Below the grille of our toy pickup there is a gap that shows the bare front wall. Design a panel that closes it and rounds the nose off underneath. The wall has two 4.9 mm pin holes, 40 mm apart on a level line, with a counterbore of 6.2 × 0.8 at each end; the wall is 7.8 thick. Take the point midway between the holes, on the wall's face, as datum. The grille's lower edge is 4.1 mm above it. An upright post stands at each side, its near surface 32.3 mm out. Below and in front there is room. A child fits it by hand and may take it off again; apart from light knocks it carries nothing.

With no load to carry, this is a curved skin on two pegs, moulded in ABS with a 1.4 mm wall. It spans 63.6 mm, which leaves 0.5 to each post, and its top edge stops 0.3 below the grille.

The front stands 7.8 mm off the wall and is nearly flat along the holes' line. From there it curves back, by a radius of 14 mm below and 12 above, which gives the rounded nose. The lower corners are cut away at a slant, so the panel reaches 9 mm down only over its middle 40.

Two split pegs, 40 mm apart, are moulded on the back. Each has a shoulder that sets the depth and a ramped bead, 0.24 high, that catches in the counterbore behind the wall. The core for a peg's bore and slot draws first, and the prongs can then close as they leave the mould.

CAD program (CadQuery, mm):

```python
"""Chin: the panel below the grille. x runs across, y up and z forward; the datum on the wall's face is at z = -3.9, where the pegs' shoulders meet it."""

import math
import cadquery as cq

PITCH = 8
BEAM_T = 7.8  # along the holes
RECESS_D, RECESS_H = 6.2, 0.8  # takes a pin's collar or lip
PIN_D = 4.98
LIP_RAMP = 0.4
SLOT_W = 1.2
TUBE_D = 7.4  # a peg's shoulder is 0.6 less across
DRAFT = 0.6
SLOPE = math.tan(math.radians(DRAFT))


def turned(points):
    """A solid of revolution about z, from (radius, height) corners."""
    return cq.Workplane("XZ").polyline(points).close().revolve(360, (0, 0, 0), (0, 1, 0))


WALL = 1.4
PEG_L, PEG_BORE, PEG_BEAD, PEG_SLOT_L = 8, 2.8, 0.24, 6.5  # split pegs on the hidden side; a ramped bead catches in a recess, and leaves the mould once the core of bore and slot is drawn
DEEP = 24  # reach of tools that pass right through a panel


def peg(top):
    """A shouldered peg that hangs from z = top into the pin hole of the layer below."""
    neck, tip = -BEAM_T / 2, -BEAM_T / 2 - PEG_L
    r = lambda z: PIN_D / 2 + SLOPE * (z + PITCH)
    crest = tip + 0.45
    shoulder = TUBE_D / 2 - 0.3
    stem = turned([
        (0, crest),
        (r(crest), crest),
        (r(neck - RECESS_H), neck - RECESS_H),
        (r(neck) + 0.2, neck),
        (shoulder, neck),
        (shoulder + SLOPE * (top - neck), top),
        (0, top),
    ])
    # one round outline moved outward on each prong, so that it passes a round hole when they give
    barb = turned([
        (0, crest + LIP_RAMP),
        (r(crest) - PEG_BEAD - 0.03, crest + LIP_RAMP),
        (r(crest), crest),
        (r(crest) - 0.35, tip),
        (0, tip),
    ])
    return stem.union(barb.translate((0, PEG_BEAD, 0))).union(barb.translate((0, -PEG_BEAD, 0)))


def peg_core(top):
    """A peg's bore and slot."""
    tip = -BEAM_T / 2 - PEG_L
    bore = turned([(0, tip), (PEG_BORE / 2, tip), (PEG_BORE / 2 - SLOPE * (top - tip), top), (0, top)])
    slot = cq.Workplane("XY").workplane(offset=tip).rect(RECESS_D, SLOT_W).extrude(PEG_SLOT_L, taper=DRAFT)
    return bore.union(slot)


# The panel's section: flat from Y0 to Y1, falling away by the radii R0 and R1
Y0, Y1, HEIGHT, R0, R1 = -1, 1, 3.9, 14, 12
LENGTH = 72
OUTLINE = [(-31.8, 3.8), (-31.8, -4), (-20, -9), (20, -9), (31.8, -4), (31.8, 3.8)]
PEGS = [(-20, 0, 0), (20, 0, 0)]
PEG_TOP = 3  # within the panel's wall


def skin(inset=0.0):
    """All that lies under the panel's face, or inset below it."""
    sweep = math.radians(72)

    def at(y, r, a):
        return (y + (r - inset) * math.sin(a), HEIGHT - r + (r - inset) * math.cos(a))

    return (
        cq.Workplane("YZ")
        .moveTo(*at(Y0, R0, 0))
        .lineTo(*at(Y1, R1, 0))
        .threePointArc(at(Y1, R1, sweep / 2), at(Y1, R1, sweep))
        .lineTo(at(Y1, R1, sweep)[0], -2 * DEEP)
        .lineTo(at(Y0, R0, -sweep)[0], -2 * DEEP)
        .lineTo(*at(Y0, R0, -sweep))
        .threePointArc(at(Y0, R0, -sweep / 2), at(Y0, R0, 0))
        .close()
        .extrude(LENGTH / 2, both=True)
    )


under = skin(WALL)

result = (
    cq.Workplane("XY")
    .polyline(OUTLINE)
    .close()
    .extrude(DEEP, both=True)
    .edges("|Z")
    .fillet(1.2)
    .intersect(skin())
    .cut(under)
)

for place in PEGS:
    result = result.union(peg(PEG_TOP).translate(place))
    result = result.cut(peg_core(PEG_TOP).translate(place).intersect(under))
```
